This piece carries a plotter's pen up and down; its own weight should help to press the pen on the paper. Datum: x from the middle, seen from the front; z from the table at mid-travel; depths forward from the fixed head plate.
- Guide block: seat at depth 10, M3 threads on 15 x 10 (x by z) around z = 99.5.
- Travel: 9.5 up and down, then a firm stop. The motor's shaft, 5 thick, sticks out to depth 16 at z = 134.5.
- Lifting roller: 7 across, at depths 4.5 to 7.5, on a crank of radius 13 about that shaft. It pushes up at z = 150.5 with 2 N.
- Spring: pulls down from a post at x = -15.5, z = 82, depth 4.7, and needs a hook point near x = -13, z = 113.
- Pen holder: on the front, M3 screws at x = 8.5, z = 83.5 and 115.5.

Indoor use, 2,000 a year.

Roller and spring both act behind the slide's face, so two tabs folded from one sheet can serve them. DC01 steel, 2 mm thick, folds without cracking, holds four turns of M3 thread and adds useful weight.

The face is 31 wide and 74 high. Its top edge folds back 9.8 mm. The fold's underside is flat from depth 2.2 to 8.5, which covers the roller's whole width and stays clear of the head plate. A lug 6 wide folds back at the left with a 1.5 mm eye for the spring; reliefs of 1.5 beside it keep the bend from tearing the face.

The shaft passes through a slot 8 x 24, which allows (24 - 5) / 2 = 9.5 mm each way. So it is the end stop too, with no extra piece.

Four 3.4 mm holes meet the guide block, and M3 threads take the holder. The blank is laser-cut, folded, drilled and tapped in a jig, then powder coated with its threads plugged. Two 2.5 mm holes near the bottom and a third M3 thread stay free.

The model, in CadQuery:

```python
"""Pen slide. Its front lies at z = 0 and its folds point to -z: the top one rides on the crank's roller, the lug holds the spring.
Heights above the table, the brief's z, run along y here; z = 0 lies at the brief's depth 12."""

import math
import cadquery as cq

M3_CLEAR = 3.4
LIFT_Z = 134.5
GUIDE_Z = 99.5
BLOCK_PITCH = (15, 10)
SLIDE_W, SLIDE_BOTTOM, SLIDE_TOP, SLIDE_T, SLIDE_R = 31, 78.5, 152.5, 2, 1.5
SLIDE_FOLD = 9.8
SLIDE_SLOT_W, SLIDE_SLOT_L = 8, 24
SLIDE_HOLE_D, SLIDE_HOLE_Z, SLIDE_HOLE_XS = 2.5, 82.5, (-8.5, -2.5)
LUG_X, LUG_Z, LUG_W, LUG_RELIEF = -14, 116.5, 6, 1.5
LUG_EYE, LUG_EYE_DEPTH = 1.5, 7.3
PEN_X = 8.5
HOLDER_SCREW_ZS = (115.5, 83.5)


def fold(start, out, toward, width, length, t, r):
    """A right-angled flange. Its bend begins at start, on the sheet's outer face, runs on along out and turns toward the inside; length is measured outside."""
    plane = cq.Plane(origin=start, xDir=out, normal=cq.Vector(out).cross(cq.Vector(toward)))
    c = math.sqrt(0.5)
    return (
        cq.Workplane(plane)
        .moveTo(0, 0)
        .threePointArc(((r + t) * c, (r + t) * (1 - c)), (r + t, r + t))
        .lineTo(r + t, length)
        .lineTo(r, length)
        .lineTo(r, r + t)
        .threePointArc((r * c, r + t - r * c), (0, t))
        .close()
        .extrude(width / 2, both=True)
    )


SLIDE_THREADS = [(PEN_X, z) for z in HOLDER_SCREW_ZS] + [(-PEN_X, HOLDER_SCREW_ZS[0])]


def slide_face():
    """The flat of the slide between its two bends."""
    edge = SLIDE_T + SLIDE_R
    return (
        cq.Workplane("XY")
        .box(SLIDE_W, SLIDE_TOP - edge - SLIDE_BOTTOM, SLIDE_T, centered=(True, False, False))
        .translate((0, SLIDE_BOTTOM, -SLIDE_T))
        .edges("|Z and <Y")
        .fillet(2)
        .faces(">Z")
        .workplane(origin=(LUG_X + edge - SLIDE_W / 2, LUG_Z, 0))
        .rect(SLIDE_W, LUG_W + 2 * LUG_RELIEF)
        .cutThruAll()
        .faces(">Z")
        .workplane(origin=(0, LIFT_Z, 0))
        .placeSketch(cq.Sketch().rect(SLIDE_SLOT_W, SLIDE_SLOT_L).vertices().fillet(3))
        .cutThruAll()
        .faces(">Z")
        .workplane(origin=(0, GUIDE_Z, 0))
        .rarray(*BLOCK_PITCH, 2, 2)
        .hole(M3_CLEAR)
        .faces(">Z")
        .workplane(origin=(0, 0, 0))
        .pushPoints([(x, SLIDE_HOLE_Z) for x in SLIDE_HOLE_XS])
        .hole(SLIDE_HOLE_D)
        .faces(">Z")
        .workplane(origin=(0, 0, 0))
        .pushPoints(SLIDE_THREADS)
        .hole(3)  # M3
    )


edge = SLIDE_T + SLIDE_R
lug_eye = (
    cq.Workplane("YZ", origin=(LUG_X, LUG_Z, -LUG_EYE_DEPTH))
    .circle(LUG_EYE / 2)
    .extrude(SLIDE_T)
)
slide = (
    slide_face()
    .union(fold((0, SLIDE_TOP - edge, 0), (0, 1, 0), (0, 0, -1), SLIDE_W, SLIDE_FOLD, SLIDE_T, SLIDE_R))
    .union(fold((LUG_X + edge, LUG_Z, 0), (-1, 0, 0), (0, 0, -1), LUG_W, SLIDE_FOLD, SLIDE_T, SLIDE_R))
    .cut(lug_eye)
)

result = slide
```
